Design the front skin of an octagonal robot body, 800 mm across flats. It covers the front face and the near half of both diagonal faces. Heights are from the ground, sideways distances from the middle of each face.

- Frame face 398.3 mm from the body's axis. M4 threads: front at ±147, heights 430 and 671.5; diagonals at 97 and 147, height 430.
- An arm cover 124 mm wide stands on the middle of each diagonal; an M4 screw enters it from inside at 52.5, height 640.
- A guard outside is screwed to the frame through the panel at ±78 and ±126, height 459.
- Status lamps show at 122 on each diagonal, height 475, behind a pane held by M4 screws at 97 and 147, height 521.
- The lid's lip hangs outside, down to 677; the frame's top is at 686.5.
- Cables inside need three tie points near height 540.

Rain and branches. 30 a year; the welded frame scatters by about 1 mm.

One sheet with two folds covers all three faces and leaves no joint at the octagon's corners. I use 5052 aluminium, 1.5 mm thick, laser-cut and folded 45° at each side. At 30 a year that needs no tooling.

The panel runs from 410 to 686.5 mm, so its upper edge sits behind the lid's lip and sheds rain. Each wing stops 44 mm short of the diagonal's middle. It therefore passes 18 mm behind the arm cover and closes the joint, while leaving an opening for cables.

Frame and arm screws get ten round 6 mm holes, which allow 1 mm every way for the welded frame. Level slots of 6.5 x 4.5 mm would allow 1.25 mm to either side but only 0.25 mm up and down, so threads that sit 1 mm high or low would miss them. A 9 mm washer goes under each screw head, because the 7.6 mm head alone doesn't cover a hole that sits 1 mm off. The guard's four holes are 6 mm for the same reason; its tab hides them. The guard's load goes into the frame, and the sheet is only clamped between.

Each wing has a 28 x 38 mm window. Three 4.5 mm holes at height 540 take the screws for cable ties.

The part in FreeCAD (millimetres):

```python
"""Front panel."""

import FreeCAD as App
import Part
from FreeCAD import Vector
from math import atan2, cos, degrees, hypot, radians, sin, tan

CLEAR = {3: 3.4, 4: 4.5, 5: 5.5, 6: 6.6, 8: 9, 10: 11}


def polar(r, angle, centre=(0, 0)):
    return centre[0] + r * cos(radians(angle)), centre[1] + r * sin(radians(angle))


def corners_of(x, y):
    return [(-x, -y), (x, -y), (x, y), (-x, y)]


def turned_by(point, angle):
    return polar(hypot(*point), degrees(atan2(point[1], point[0])) + angle)


BODY_R, BODY_Z0, BODY_Z1, PANEL_T = 400, 410, 690, 1.5
HALF_SIDE = tan(radians(22.5))
WING_END = 44  # half the gap behind each arm
WING_SCREWS, WINDOW_SCREW_Z = (97, 147), 521
WINDOW_AT = 122
WINDOW_Z = 475
WINDOW_SIZE = (28, 38)
LID_T = 1.5
GASKET_ROOM = 2
GASKET_Z = BODY_Z1 - LID_T - GASKET_ROOM
HANDLE_X = 102
HANDLE_Z = 472
HANDLE_HOLES = (24, 13)
TIE_SCREWS = [(y, 540) for y in (-125, 0, 125)]
COVERED_HOLE = 6  # takes up the scatter of the welded frame, under a 9 mm washer or the guard's tab
TUBE = 30
FLOOR_TOP = 415
RING_Z = (FLOOR_TOP + TUBE / 2, GASKET_Z - TUBE / 2)
NOSE_R = 62
COVER_T = 1.5
COVER_INNER = NOSE_R - COVER_T
LUG = (16, 12)
LUG_Z = 640
LUG_V = COVER_INNER - LUG[0] / 2
SHELF_SCREWS = [(s * HANDLE_X + t * HANDLE_HOLES[0], HANDLE_Z - HANDLE_HOLES[1]) for s, t in corners_of(1, 1)]


def bent(r, bend_r):
    """One side of the sheet's section, r from the axis, with bends of radius bend_r."""
    c = r - bend_r
    right, left = (c, -c * HALF_SIDE), (c, c * HALF_SIDE)
    points = [turned_by((r, WING_END), -45)]
    points += [polar(bend_r, a, right) for a in (-45, -22.5, 0)]
    points += [polar(bend_r, a, left) for a in (0, 22.5, 45)]
    points.append(turned_by((r, -WING_END), 45))
    p = [Vector(x, y, BODY_Z0) for x, y in points]
    edges = [
        Part.makeLine(p[0], p[1]),
        Part.Arc(p[1], p[2], p[3]).toShape(),
        Part.makeLine(p[3], p[4]),
        Part.Arc(p[4], p[5], p[6]).toShape(),
        Part.makeLine(p[6], p[7]),
    ]
    return edges, p[0], p[7]


def rounds(d, start, end, points, angle=0):
    """Cylinders that point outward at that angle; each point is (distance round, height)."""
    return [
        Part.makeCylinder(d / 2, end - start, Vector(start, y, z), Vector(1, 0, 0)).rotated(Vector(), Vector(0, 0, 1), angle)
        for y, z in points
    ]


def window(width, height, r, start, end, at, angle):
    box = Part.makeBox(end - start, width, height, Vector(start, at[0] - width / 2, at[1] - height / 2))
    box = box.makeFillet(r, [e for e in box.Edges if e.BoundBox.XLength > 1])
    return box.rotated(Vector(), Vector(0, 0, 1), angle)


PANEL_SCREWS = [(s * WING_SCREWS[1], z) for s in (-1, 1) for z in RING_Z]
holes = [(COVERED_HOLE, PANEL_SCREWS + SHELF_SCREWS), (CLEAR[4], TIE_SCREWS)]

through = (BODY_R - PANEL_T - 1, BODY_R + 1)
outer, outer_start, outer_end = bent(BODY_R, 2 * PANEL_T)
inner, inner_start, inner_end = bent(BODY_R - PANEL_T, PANEL_T)
section = Part.Face(Part.Wire(
    outer + [Part.makeLine(outer_end, inner_end)] + inner[::-1] + [Part.makeLine(inner_start, outer_start)]
))
sheet = section.extrude(Vector(0, 0, RING_Z[1] + TUBE / 2 - BODY_Z0))

cuts = []
for s in (-1, 1):
    wing = -45 * s
    cuts += rounds(CLEAR[4], *through, [(s * t, WINDOW_SCREW_Z) for t in WING_SCREWS], wing)
    cuts += rounds(COVERED_HOLE, *through, [(s * t, RING_Z[0]) for t in WING_SCREWS] + [(s * LUG_V, LUG_Z)], wing)
    cuts.append(window(*WINDOW_SIZE, 2, *through, (s * WINDOW_AT, WINDOW_Z), wing))
for d, points in holes:
    cuts += rounds(d, *through, points)

result = sheet.cut(cuts)
Part.show(result)
```
